Eight lamps in a lantern shine straight up from a circle of 12.2 mm radius, and this reflector must send their light out level, all round. Heights count from the shoulder of the post that it stands on, which has a spigot 6.4 mm across and 2.5 mm long with two wires coming out of it. The globe ends at 23.3 mm in a flange 61 mm square, with a mouth 51.6 mm square, rounded 12.4 mm at the corners and narrowing 2° a side downward; the roof presses down at 24.8 mm with a ring of 24.2 to 25.6 mm radius, and its four 4.7 mm screw posts reach the globe's flange at ±26, ±26 mm. Insects and dust should stay out of the globe. Yearly need: 100,000.

To turn a vertical ray level, the mirror must lie at 45°. The cone's face runs from 4.6 mm radius at the foot to 25.4 mm at 20.8 mm height, a rise equal to its run, so light from the 12.2 mm circle lands well inside it.

ABS, moulded and then metallised, gives a bright face on a cheap, light part. The back is hollow and follows the face, which keeps the wall near 1.5 mm and avoids sink marks in the mirror.

A 6.7 mm hole in the foot fits over the post's spigot and lets the wires through. At the top a flange 61 mm square and 1.5 mm thick covers the globe's mouth, corners included, and fills the gap under the roof's ring. Four 5.1 mm holes pass the screw posts and stop the flange turning. The cone's rim, 51 mm across, clears the mouth by 0.3 mm a side.

CAD program (FreeCAD, mm):

```python
"""Cone reflector."""

import FreeCAD as App
import Part
from FreeCAD import Vector

BODY_TOP = 109
GROOVE_H = 2.8
GLOBE_H = 76.3
GLOBE_FLANGE = 61
DISH_Z = BODY_TOP - GROOVE_H
DISH_H = 14.8
POST_Z = DISH_Z + DISH_H
POST_H = 41
SPIGOT = 2.5
CONE_Z, GLOBE_TOP = POST_Z + POST_H, BODY_TOP + GLOBE_H
CONE_H, CONE_R, CONE_FLANGE = GLOBE_TOP - CONE_Z, 25.5, 1.5
CAP_SCREWS = [(x, y) for x in (-26, 26) for y in (-26, 26)]

top = CONE_H + CONE_FLANGE

# shuts the globe's square mouth
flange = Part.makeBox(GLOBE_FLANGE, GLOBE_FLANGE, CONE_FLANGE,
                      Vector(-GLOBE_FLANGE / 2, -GLOBE_FLANGE / 2, CONE_H))
corners = [e for e in flange.Edges if abs(e.tangentAt(e.FirstParameter).z) > 0.99]
flange = flange.makeFillet(4.5, corners)
holes = [Part.makeCylinder(5.1 / 2, CONE_FLANGE + 2, Vector(x, y, CONE_H - 1)) for x, y in CAP_SCREWS]
holes.append(Part.makeCylinder(CONE_R - 0.5, CONE_FLANGE + 2, Vector(0, 0, CONE_H - 1)))
flange = flange.cut(holes)

profile = [(3.35, 0), (4.6, 0), (CONE_R - 0.1, 20.8), (CONE_R, CONE_H), (CONE_R, top), (CONE_R - 1.5, top),
           (CONE_R - 1.6, 21.4), (5, SPIGOT), (3.35, SPIGOT)]
wire = Part.makePolygon([Vector(x, 0, z) for x, z in profile + profile[:1]])
cone = Part.Face(wire).revolve(Vector(0, 0, 0), Vector(0, 0, 1), 360)

result = flange.fuse(cone).removeSplitter()
Part.show(result)
```
